The rotating deck of a desktop robot arm joins everything above the waist bearing; positions are from the waist axis, x forward and y left. Below is a 54 mm spindle with four M3 threads on a 44 mm circle; above stands a gearmotor, shaft down, with a 22 mm pilot, four M3 threads on a 28 mm circle and a 21 mm hub that must pass. Two motor brackets have feet from y = 23.5 to 50.5 each side, M3 screws at x = ±26, y = ±32.5 and ±46, and 3 mm dowels at x = ±18, y = ±26; the left one slides in from 10 mm outside. A post takes M3 screws at x = −43 and −31 and a dowel at −37, all at y = −8. Rear bench bolts with 16 mm heads lie underneath at 52.5 mm radius and must stay reachable. Drives react with 4 N m; 400 a year.

Everything here bolts to one plane, so a plate does it: 4 mm 6061, 145 × 102 mm, laser-cut, then milled and tapped. A 1 mm recess underneath centres the spindle, and a 22.05 mm bore centres the gearbox and lets its hub through.

The dowels must set each bracket without fighting each other. At the right rear there is a round 3.02 mm hole, and at the right front a short slot that only keeps the bracket square. The left pair gets slots with 10 mm of travel: 3.05 mm wide at the rear, which sets the bracket lengthwise, and 3.5 mm at the front, which clears its dowel's sides.

For the bench bolts one 20 mm hole is enough. It lies at 52.5 mm radius behind the left bracket, and turning the deck brings it over each rear bolt in turn.

Post and spindle screws are countersunk. The tail runs 95 mm back and has a spare M3 thread for a hose or cable.

The part in build123d (millimetres):

```python
"""Turntable."""

import math
from build123d import *

def polar(length, angle, origin=(0, 0)):
    return origin[0] + length * math.cos(math.radians(angle)), origin[1] + length * math.sin(math.radians(angle))


def circle_of(diameter, count, first=0):
    return [polar(diameter / 2, first + k * 360 / count) for k in range(count)]


PLATE = 3  # thickness of the arm's plates
EDGE = 0.3  # edge break and lead-in
M3 = 3
M3_CLEAR = 3.4
M3_SINK = 6.8
DOWEL_FIT = 3.02
BASE_REAR = -63
BASE_FRONT = 112
BENCH_PITCH_X = 112
BENCH_PITCH_Y = 84
SPINDLE_OD = 54
SPINDLE_PILOT = 1
SPINDLE_CIRCLE = 44
SPINDLE_SCREWS = circle_of(SPINDLE_CIRCLE, 4)
TABLE_T = 4
TABLE_REAR = -95
TABLE_FRONT = 50
TABLE_WIDTH = 102
TABLE_CORNER = 10
TAIL_HOLE_AT = (-86, 18)  # M3, spare, for a tool's hose or cable
BOLT_WAY, BOLT_WAY_ANGLE = 20, 143  # the waist brings this hole over each rear bench hole, for its bolt and socket key
DOWEL_SLIDE = 10  # the left bracket slides this far on its dowels, as its shaft's crank and plate enter the arm
DOWEL_GUIDE, DOWEL_FREE, DOWEL_SLACK = 3.05, 3.5, 1  # a slot that locates its dowel, one that clears its sides, and the short slot's play
PILOT_D = 22
FACE_SCREWS = circle_of(28, 4, 45)
BRACKET_T = 5
BRACKET_INNER = 23.5
FOOT_SCREWS = [(x, reach) for x in (-26, 26) for reach in (9, 22.5)]  # along the bracket, and out from its inner face
FOOT_DOWELS = [(x, BRACKET_T / 2) for x in (-18, 18)]  # they put both gearboxes on one axis
F626 = (6, 19, 6, 22, 1.5)
FORE_GAP = 20
BUSH_LENGTH = 3.5
BUSH_END = FORE_GAP / 2 + PLATE - BUSH_LENGTH
LINK_FACE = F626[4] + PLATE - BUSH_END  # y of the post's left face
POST_T = 6
POST_SCREWS = (-43, -31)
POST_DOWEL = sum(POST_SCREWS) / 2


def underside(z=0):
    """Turns a hole over, so that it enters from below."""
    return Location((0, 0, z), (180, 0, 0))


BASE_MIDDLE = (BASE_REAR + BASE_FRONT) / 2
FOOT_HOLES = [(x, side * (BRACKET_INNER + reach)) for side in (-1, 1) for x, reach in FOOT_SCREWS]
RIGHT_DOWELS, LEFT_DOWELS = ([(x, side * (BRACKET_INNER + reach)) for x, reach in FOOT_DOWELS] for side in (-1, 1))
*POST_HOLES, POST_DOWEL_AT = [(x, LINK_FACE - POST_T / 2) for x in (*POST_SCREWS, POST_DOWEL)]
DOWEL_HOLES = [RIGHT_DOWELS[0], POST_DOWEL_AT]
SPINDLE_RECESS = SPINDLE_OD + 0.05
PILOT_BORE = PILOT_D + 0.05


def turntable_outline():
    with BuildSketch(mode=Mode.PRIVATE) as outline:
        with Locations(((TABLE_REAR + TABLE_FRONT) / 2, 0)):
            RectangleRounded(TABLE_FRONT - TABLE_REAR, TABLE_WIDTH, TABLE_CORNER)
        with Locations(polar(math.hypot(BASE_MIDDLE - BENCH_PITCH_X / 2, BENCH_PITCH_Y / 2), BOLT_WAY_ANGLE)):
            Circle(BOLT_WAY / 2, mode=Mode.SUBTRACT)
    return outline.sketch


def dowel_slots():
    """Each bracket is set lengthwise by its rear dowel alone, and square by its front one. The left pair slides to its slots' inner ends."""
    with BuildSketch(mode=Mode.PRIVATE) as slots:
        for (x, y), width in zip(LEFT_DOWELS, (DOWEL_GUIDE, DOWEL_FREE)):
            with Locations((x, y + (DOWEL_SLIDE + width - DOWEL_FIT) / 2)):
                SlotCenterToCenter(DOWEL_SLIDE, width, rotation=90)
        with Locations(RIGHT_DOWELS[1]):
            SlotCenterToCenter(DOWEL_SLACK, DOWEL_GUIDE)
    return slots.sketch


outline, slots = turntable_outline(), dowel_slots()
with BuildPart() as table:
    extrude(outline, amount=TABLE_T)
    with Locations(underside()):
        CounterBoreHole(PILOT_BORE / 2, SPINDLE_RECESS / 2, SPINDLE_PILOT)
    extrude(slots, amount=TABLE_T, mode=Mode.SUBTRACT)
    with Locations(*DOWEL_HOLES):
        Hole(DOWEL_FIT / 2)
    chamfer(table.edges().group_by(Axis.Z)[-1], EDGE)
    chamfer(table.edges().group_by(Axis.Z)[0].filter_by(lambda edge: edge.length > DOWEL_SLIDE + 1), EDGE)
    with Locations(*[(*at, TABLE_T) for at in SPINDLE_SCREWS], *[Pos(*at) * underside() for at in POST_HOLES]):
        CounterSinkHole(M3_CLEAR / 2, M3_SINK / 2, counter_sink_angle=90)
    with Locations(*FACE_SCREWS):
        Hole(M3_CLEAR / 2)
    with Locations(*FOOT_HOLES, TAIL_HOLE_AT):
        Hole(M3 / 2)

result = table.part
```
